The robot's main harness comes up beside the lower arm in a 22 mm conduit and has to enter the elbow through its right side. Please design the piece that leads it in and keeps dust out.

Datum: centre of a flat pad, 124 by 108 mm, on the elbow's side; x forward, y up, z outward. M4 threads are at (−52, 44), (52, 44) and (52, −44). The opening behind is 70 by 66 mm, centred at (−10, −8). The conduit ends in an M25 gland with a locknut. It must arrive at (−58, −70, 68), coming from below and behind, 35° off the vertical. The lower arm's round end, 84 mm in radius, turns about a line through (−128, −178); keep clear of it.

The conduit tugs lightly as the elbow bends. The piece shows, and is painted. Make 400 a year.

The harness has to turn from a sloping conduit into a sideways opening, so the hood is a curved hollow shell that shrinks from a wide mouth to a narrow snout. A moulding tool for it would need a core that cannot be drawn straight out. At 400 a year, printing in PA12 powder avoids the tool and needs no draft.

The snout leans 35° and has a flat face, 4 mm thick, square to the conduit. The 25.6 mm hole there takes the M25 gland, with its locknut inside. The shell rises 90 mm from the pad, and its snout stays outside the arm end's circle.

A 5 mm flange covers the whole 124 × 108 mm pad. It has three screws, since the snout overhangs the fourth corner and would block the key. The mouth is wider than the opening, so no ledge catches the cables. Paint matches it to the arm.

CAD program (CadQuery, mm):

```python
"""Cable hood. Leads the harness into the elbow, outside the lower arm's sweep."""

import math
import cadquery as cq

CLEAR = {3: 3.4, 4: 4.5, 5: 5.5, 6: 6.6, 8: 9, 10: 11, 16: 18}


def outline(u0, u1, v0, v1, radius):
    """A rectangular face with rounded corners."""
    corners = [cq.Vector(*p) for p in ((u0, v0), (u1, v0), (u1, v1), (u0, v1))]
    ends, edges = [], []
    for k, here in enumerate(corners):
        back, on = (corners[k - 1] - here).normalized(), (corners[(k + 1) % 4] - here).normalized()
        start, end = here + back * radius, here + on * radius
        middle = here + (back + on) * (radius * (1 - math.sqrt(0.5)))
        ends.append((start, end))
        edges.append(cq.Edge.makeThreePointArc(start, middle, end))
    edges += [cq.Edge.makeLine(a[1], b[0]) for a, b in zip(ends, ends[1:] + ends[:1])]
    return cq.Face.makeFromWires(cq.Wire.assembleEdges(edges))


def inset(edge, by):
    """An outline's sizes moved inward."""
    u0, u1, v0, v1, radius = edge
    return u0 + by, u1 - by, v0 + by, v1 - by, radius - by


HOOD_SIZE = (124, 108)
HOOD_HOLES = [(-52, 44), (52, 44), (52, -44)]
HOOD_SNOUT, HOOD_WALL = cq.Location((-58, -70, 0), (0, 0, 1), -35), 4

mouth = (-52, 42, -46, 36, 18)


def shell(wall):
    sections = [
        (mouth, cq.Location((0, 0, 4))),
        ((-28, 38, 0, 64, 8), HOOD_SNOUT * cq.Location((0, 0, 46))),
        ((-26, 24, 0, 24, 7), HOOD_SNOUT * cq.Location((0, 0, 90 - wall))),
    ]
    wires = [outline(*inset(edge, wall)).moved(place).outerWire() for edge, place in sections]
    return cq.Workplane(obj=cq.Solid.makeLoft(wires, True))


opening = cq.Workplane(
    obj=cq.Solid.extrudeLinear(outline(*inset(mouth, HOOD_WALL)), cq.Vector(0, 0, 4))
)
port = cq.Workplane("XZ", origin=(0, 6, 68)).circle(25.6 / 2).extrude(7).val().moved(HOOD_SNOUT)

hood = (
    cq.Workplane("XY")
    .rect(*HOOD_SIZE)
    .extrude(5)
    .edges("|Z")
    .fillet(10)
    .faces(">Z")
    .workplane(origin=(0, 0, 5))
    .pushPoints(HOOD_HOLES)
    .hole(CLEAR[4])
    .union(shell(0))
    .cut(shell(HOOD_WALL))
    .cut(opening)
    .cut(cq.Workplane(obj=port))
)

result = hood
```
